Design the hub of a free-running front wheel for a garden robot. It holds a solid foam tyre and turns on two ball bearings.

- Tyre: 200 × 50 mm, with a 97 mm bore that stretches on. Its foot is 36 mm wide and needs holding on both sides.
- Bearings: 8 × 22 × 7 mm, one each side of the wheel's middle. A 20 mm spacer separates their inner rings.
- Fork: 58 mm between its legs. Spacers 12 mm across run from the legs to the bearings.
- Load: 380 N upwards in shocks, and 100 N sideways at the tread.
- Speed: up to 250 rpm.
- Wet grass, grit, summer heat in a shed.
- Yearly need: 2.

For two hubs a year, turning from bar is the direct way. I choose acetal: it cuts cleanly, takes up little water, so the bearing seats keep their size in the wet, and it can't rust.

The tyre sits on a 100 mm drum, which stretches it by 3%. Flanges 110 mm across and 4 mm wide hold its 36 mm foot. The hub is 44 mm wide, which leaves 7 mm to each fork leg.

The bearing seats are 21.90 mm, a press of 0.10 mm at 20 °C. The summer heat calls for that much: at 50 °C acetal outgrows the steel ring by 22 × 30 × 0.000098 = 0.065 mm, which leaves 0.035 mm of press. A light press of 0.04 mm would leave the bearings 0.025 mm loose. A 16 mm bore between them leaves shoulders 20 mm apart, to match the spacer. The sideways 100 N at 100 mm radius makes 10 N m. Over 27 mm between bearing centres that is 370 N each. With half of the 380 N added, a seat sees 3.6 MPa.

Each face is recessed 5 mm deep and 90 mm across, which saves weight and brings the seats to the right depth.

The part in FreeCAD (millimetres):

```python
"""Caster hub."""

import FreeCAD as App
import Part
from FreeCAD import Vector

CASTER_HUB_W = 44
CASTER_HUB = [(110, 4), (100, 40), (110, CASTER_HUB_W)]
CASTER_BORE = [(90, 5), (21.9, 12), (16, 32), (21.9, 39), (90, CASTER_HUB_W)]  # press seats for two 608, still tight at 50 °C


def outline(steps, edge=0.5, inside=False):
    """The (radius, z) corners of a turned outline, with its outer corners chamfered."""
    way, points, start = -1 if inside else 1, [], 0
    for k, (d, end) in enumerate(steps):
        drops = [way * (d - steps[i][0]) / 2 if 0 <= i < len(steps) else 9 for i in (k - 1, k + 1)]
        a, b = (min(edge, drop * 0.4, (end - start) * 0.3) if drop > 0.2 else 0 for drop in drops)
        points += [(d / 2 - way * a, start)] * bool(a) + [(d / 2, start + a), (d / 2, end - b)] + [(d / 2 - way * b, end)] * bool(b)
        start = end
    return points


def turned(steps, bore, edge=0.5):
    """A solid of revolution about z, with a stepped bore."""
    inner = outline(bore, edge, True)
    points = [Vector(r, 0, z) for r, z in inner[::-1] + outline(steps, edge)]
    profile = Part.Face(Part.makePolygon(points + points[:1]))
    return profile.revolve(Vector(0, 0, 0), Vector(0, 0, 1), 360)


hub = turned(CASTER_HUB, CASTER_BORE, 0.8)

result = hub
Part.show(result)
```
